To tighten the belts of a bench drill, the user turns an eccentric cam that pushes the motor out. We need the lever that turns it.

Datum is the lever's inner end, flush with the left side of the cast head. The head is 86 mm wide there and has a 12.2 mm cross bore right through it. The cam sits in a slot at 43 mm. An M8 screw in the cam has a dog point 5.5 mm in diameter, which reaches 3.5 mm into the lever and must carry the torque. Seen from the inner end, it enters 39.5° clockwise from the side to which the hand grip points.

The motor presses on the cam with about 300 N, at up to 16 mm from the axis. One hand should do it with less than 100 N. 2,000 a year.

The torque is 300 N x 16 mm = 4.8 Nm. Friction on the greased 50 mm cam and in the bore adds 300 N x 0.1 x (25 + 6) mm = 0.9 Nm, which makes 5.7 Nm. For less than 100 N the hand needs at least 57 mm of leverage, so I bend a plain 12 mm rod instead of adding a handle. After a straight 108 mm, which passes the head and stands 22 mm out, it bends by 47° on an 18 mm radius and runs on for 110 mm. Its end is then 86 mm off the axis, but what counts is the middle of the hand, 37 mm from the end and 59 mm off the axis. There the pull is about 97 N. On an arm of 74 mm the middle of the hand would be only 33 mm off, which takes about 170 N. The arm must not grow further either: as the lever is slackened, its end passes the spokes of the quill's feed with about 4 mm to spare, and at 115 mm it would touch them. Those 4 mm are for the bare rod: with the quill partly down, a spoke can stand there and pinch the hand. So the lever must only be slackened with the quill right up, when the spokes are about 100 mm away, and the user's instructions must say so. The slanting arm also leaves room for fingers beside the head.

A flat-ended screw would slip on the round rod. A drilled pocket, 5.6 mm wide and 3.5 mm deep at 43 mm, takes the dog instead. As the rod is round, the pocket's wall is only about 3 mm high. The dog pushes on it at about 4 mm radius with 1.4 kN, or some 85 MPa, which mild steel S235 stands.

The rod is bent first and drilled in a jig, so that the pocket lies true to the arm. Chrome plating suits a part that is handled.

The part in CadQuery (millimetres):

```python
"""Tension lever."""

from math import acos, cos, degrees, pi, radians, sin, sqrt
import cadquery as cq

DOGS = {6: (4, 3), 8: (5.5, 4)}  # across and long, ISO 4028
MOTOR_STEPS, IDLER_STEPS, SPINDLE_STEPS = (101, 84, 67, 50), (120, 103, 86, 69), (126, 109, 92, 75)  # pitch diameters; the idler stands on its small step
FRONT_GROOVE = 1
REAR_GROOVE = 2
FRONT_BELT_L, REAR_BELT_L = 652, 642  # pitch lengths of Z belts 630 and 620
IDLER_X = 24
MOTOR_H = 71
PLATE_T = 6
CAM_D, CAM_THROW, CAM_Y, TENSION_D, REAR_X = 50, 16, 254, 12, 43
CAM_SCREW_TURN = 40
CAM_DOG = 3.5


def centres(d1, d2, length):
    """The distance at which a belt lies tight on two pitch diameters."""
    b = length / 4 - pi * (d1 + d2) / 8
    return b + sqrt(b * b - (d1 - d2) ** 2 / 8)


FRONT_BELT, REAR_BELT = (SPINDLE_STEPS[FRONT_GROOVE], IDLER_STEPS[-1 - FRONT_GROOVE], FRONT_BELT_L), (IDLER_STEPS[-1 - REAR_GROOVE], MOTOR_STEPS[REAR_GROOVE], REAR_BELT_L)
IDLER_Y = sqrt(centres(*FRONT_BELT) ** 2 - IDLER_X ** 2)
MOTOR_Y = IDLER_Y + sqrt(centres(*REAR_BELT) ** 2 - IDLER_X ** 2)
PLATE_Y = MOTOR_Y - MOTOR_H - PLATE_T
CAM_TURN = degrees(acos(min(1, (PLATE_Y - CAM_Y - CAM_D / 2) / CAM_THROW)))
CAM_POCKET = radians(90 - CAM_TURN + CAM_SCREW_TURN)

TENSION_LEVER = (TENSION_D, 108, 47, 110)  # stock, stem, bend, arm; an arm of 115 would touch the feed's spokes


def make_lever(d, stem, angle, arm):
    r, a = 1.5 * d, radians(angle)
    path = (
        cq.Workplane("XZ")
        .moveTo(0, 0)
        .lineTo(0, stem)
        .threePointArc(
            (r * (1 - cos(a / 2)), stem + r * sin(a / 2)),
            (r * (1 - cos(a)), stem + r * sin(a)),
        )
        .polarLine(arm, 90 - angle)
    )
    return cq.Workplane("XY").circle(d / 2).sweep(path)


# the dog of the cam's screw sits in this pocket and carries the torque
floor = TENSION_D / 2 - CAM_DOG
pocket = (
    cq.Workplane(
        cq.Plane(
            origin=(floor * cos(CAM_POCKET), floor * sin(CAM_POCKET), REAR_X),
            xDir=(0, 0, 1),
            normal=(cos(CAM_POCKET), sin(CAM_POCKET), 0),
        )
    )
    .circle((DOGS[8][0] + 0.1) / 2)
    .extrude(CAM_DOG + 0.5)
)

result = make_lever(*TENSION_LEVER).cut(pocket)
```
